We need a piece that pinches a mesh or membrane against the back of a 172 mm wide aluminium plate, underwater. The plate's window is 88 x 386 mm with 4 mm corners, from z = 42 to 428 above the foot, centred on x = 0.

Eleven M6 bolts in 8 mm insulating sleeves draw the two together: x = 0 and ±32.5 at z = 21 and 442; x = ±65 at z = 40 and 235; x = -65 at z = 428. Four other screws hold a housing to the plate, at x = 60 and 75, z = 346 and 416. Their nuts and 13 mm washers stand on the plate's back and must stay tight when your piece comes off.

A hand slot in the plate starts at z = 454; keep below it. The plate's foot corners are cut by 35 mm. A 4 mm line runs round the right side. Ten a year.

One closed frame grips the sheet all round, without breaks at the corners. It is laser-cut from 3 mm 5052 aluminium, the plate's own alloy, so the two don't corrode each other. It is then anodised and coated.

It is 172 x 452 mm, which ends 2 mm below the hand slot, and it repeats the plate's window and foot corners. Eleven 8.5 mm holes take the bolt sleeves.

At each pair of housing screws there is a slot 15 mm wide and 30 long. It clears the 13 mm washers by 1 mm all round, so the frame lifts off past them. The price is a strip only 3.5 mm wide outside each slot, which carries no bolt.

The edges of outline and window toward the sheet are rounded 1 mm so they don't cut it. Those on the open face have 1.5 mm, for the line. The edges of the slots and bolt holes are broken by 0.5 mm on both faces before anodising: left sharp, they can cut the sheet and leave the coat thin.

The model, in FreeCAD:

```python
"""Retaining frame, drawn flat as seen from the plate's front: y is the height above the foot, z = 0 the open face and z = 3 the face toward the sheet."""

import FreeCAD as App
import Part
from FreeCAD import Vector

FRAME_W = 172
RETAINER_T = 3
RETAINER_H = 452
FOOT_CUT = 35
CORNER_R = 3
EDGE_R, PINCH_R, HOLE_BREAK = 1.5, 1, 0.5  # easy on hand, cord, membrane and coat
WINDOW_W, WINDOW_H, WINDOW_R, RAIL = 88, 386, 4, 42
WINDOW_Z, WINDOW_TOP = RAIL + WINDOW_H / 2, RAIL + WINDOW_H
BOLT_HOLE = 8.5  # for the sleeves of the washers, which keep the stainless M6 bolts off the aluminium
NUT_WINDOW = 15  # the retaining frame comes off past the nuts of the housing screws
BOLT_X, BOLT_PITCH, BOLT_TOP_Z, BOLT_FOOT_Z = 65, 32.5, 442, 21
PROBE_BOLT, TIE_BOLT = (-BOLT_PITCH, BOLT_TOP_Z), (0, BOLT_TOP_Z)
HEX_BOLTS = [(BOLT_PITCH, BOLT_TOP_Z), (-BOLT_X, WINDOW_TOP), (-BOLT_X, WINDOW_Z), (BOLT_X, WINDOW_Z), (-BOLT_PITCH, BOLT_FOOT_Z), (BOLT_PITCH, BOLT_FOOT_Z)]
CAP_SCREWS = [(-BOLT_X, RAIL - 2), (0, BOLT_FOOT_Z), (BOLT_X, RAIL - 2)]
BRACKET_ZS = (346, 416)
BRACKET_SCREW_XS = (60, 75)
RETAINER_BOLTS = [PROBE_BOLT, TIE_BOLT, *HEX_BOLTS, *CAP_SCREWS]


def edges_at(shape, z):
    """The edges whose centre lies at height z."""
    return [e for e in shape.Edges if abs(e.CenterOfMass.z - z) < 0.01]


def slot(x1, x2, y, width):
    """A slot through the frame, with its end centres at x1 and x2."""
    r = width / 2
    outline = Part.Wire([
        Part.LineSegment(Vector(x1, y - r, 0), Vector(x2, y - r, 0)).toShape(),
        Part.Arc(Vector(x2, y - r, 0), Vector(x2 + r, y, 0), Vector(x2, y + r, 0)).toShape(),
        Part.LineSegment(Vector(x2, y + r, 0), Vector(x1, y + r, 0)).toShape(),
        Part.Arc(Vector(x1, y + r, 0), Vector(x1 - r, y, 0), Vector(x1, y - r, 0)).toShape(),
    ])
    return Part.Face(outline).extrude(Vector(0, 0, RETAINER_T))


half = FRAME_W / 2
right = [(half - FOOT_CUT, 0), (half, FOOT_CUT), (half, RETAINER_H)]
outline = [Vector(x, y, 0) for x, y in right] + [Vector(-x, y, 0) for x, y in reversed(right)]
retainer = Part.Face(Part.makePolygon(outline + outline[:1])).extrude(Vector(0, 0, RETAINER_T))
retainer = retainer.makeFillet(CORNER_R, edges_at(retainer, RETAINER_T / 2))

window = Part.makeBox(WINDOW_W, WINDOW_H, RETAINER_T, Vector(-WINDOW_W / 2, RAIL, 0))
window = window.makeFillet(WINDOW_R, edges_at(window, RETAINER_T / 2))
retainer = retainer.cut(window)

retainer = retainer.makeFillet(EDGE_R, edges_at(retainer, 0))  # the open face, round which the cord runs
retainer = retainer.makeFillet(PINCH_R, edges_at(retainer, RETAINER_T))  # the face that pinches the membrane

holes = [Part.makeCylinder(BOLT_HOLE / 2, RETAINER_T, Vector(x, y, 0)) for x, y in RETAINER_BOLTS]
inner, outer = BRACKET_SCREW_XS
holes += [slot(inner, outer, z, NUT_WINDOW) for z in BRACKET_ZS]
retainer = retainer.cut(holes)

flat_faces = [face for face in retainer.Faces if face.BoundBox.ZLength < 0.01]
hole_rims = [wire for face in flat_faces for wire in face.Wires if wire.Length < WINDOW_H]  # bolt holes and slots; the window is rounded already
retainer = retainer.makeChamfer(HOLE_BREAK, [edge for wire in hole_rims for edge in wire.Edges])

result = retainer
Part.show(result)
```
